An emergency stop button on an outdoor robot is mounted in its own small removable cover, so that it can be wired on the bench.

- The button has a 16 mm thread with a 0.8 mm deep flat, a 20 mm collar and a 30 mm mushroom head.
- The cover closes an opening of 22 × 28 mm, centred on the button, over a sponge gasket.
- Two M5 seats, 45 mm apart along the opening's long side, hold it; their cap screws have 8.5 mm heads.
- Free space is 35 mm across, from 16 mm on one side of the button's axis to 19 mm on the other, and 62 mm along.
- The button may be struck with 250 N.
- It must be quickly recognised as the stop, and resist rain and hose water.
- Make 60 a year.

What matters here is a stiff seat that stops the button turning. A flat 3 mm S235 plate is enough, laser cut and painted yellow.

The hole is 16.3 mm with a matching flat, so twisting the head to release it doesn't turn the body. The plate is 32 × 57 mm with 4 mm corners. It overlaps the opening by 5 mm on the long sides for the gasket and stays inside the space available.

The 5.5 mm screw holes keep the screw heads 3.2 mm clear of the mushroom head. For a 250 N blow between the screws, the bending moment is 250 × 45 / 4 = 2.8 N m. Across the hole 16.5 mm of width remains, which gives 114 MPa, about half the steel's yield.

CAD program (build123d, mm):

```python
"""Stop lid. The button is keyed, tightened and wired in it on the bench."""

from build123d import *

CLEAR = {3: 3.4, 5: 5.5, 6: 6.6, 8: 9}  # clearance holes
STOP_LID = (32, 57)
STOP_LID_T = 3
STOP_PITCH = 45
PANEL = {"Stop button": (16, 20, 5, 9.5), "Power button": (19, 22, 3, 32), "Antenna socket": (12, 30, 3, 14), "Front antenna": (20, 44, 3, 16), "Antenna feedthrough": (12, 16, 10, 14),
         "Charge gauge": (22, 27, 4, 22), "Charging socket": (20, 26, 14, 20)}  # thread, head, its height, depth
PANEL_PLAY = 0.3
KEY_FLAT = 0.8


def keyed(d, play=0):
    """A round section with a flat on +x, which keeps a switch from turning in its hole."""
    with BuildSketch() as sketch:
        Circle((d + play) / 2)
        with Locations(((d + play) / 2 - KEY_FLAT, 0)):
            Rectangle(d, d, align=(Align.MIN, Align.CENTER), mode=Mode.SUBTRACT)
    return sketch.sketch


def stop_holes():
    return GridLocations(0, STOP_PITCH, 1, 2)


with BuildPart() as lid:
    with BuildSketch():
        RectangleRounded(*STOP_LID, 4)
        add(keyed(PANEL["Stop button"][0], PANEL_PLAY), mode=Mode.SUBTRACT)
        with stop_holes():
            Circle(CLEAR[5] / 2, mode=Mode.SUBTRACT)
    extrude(amount=-STOP_LID_T)

result = lid.part
```
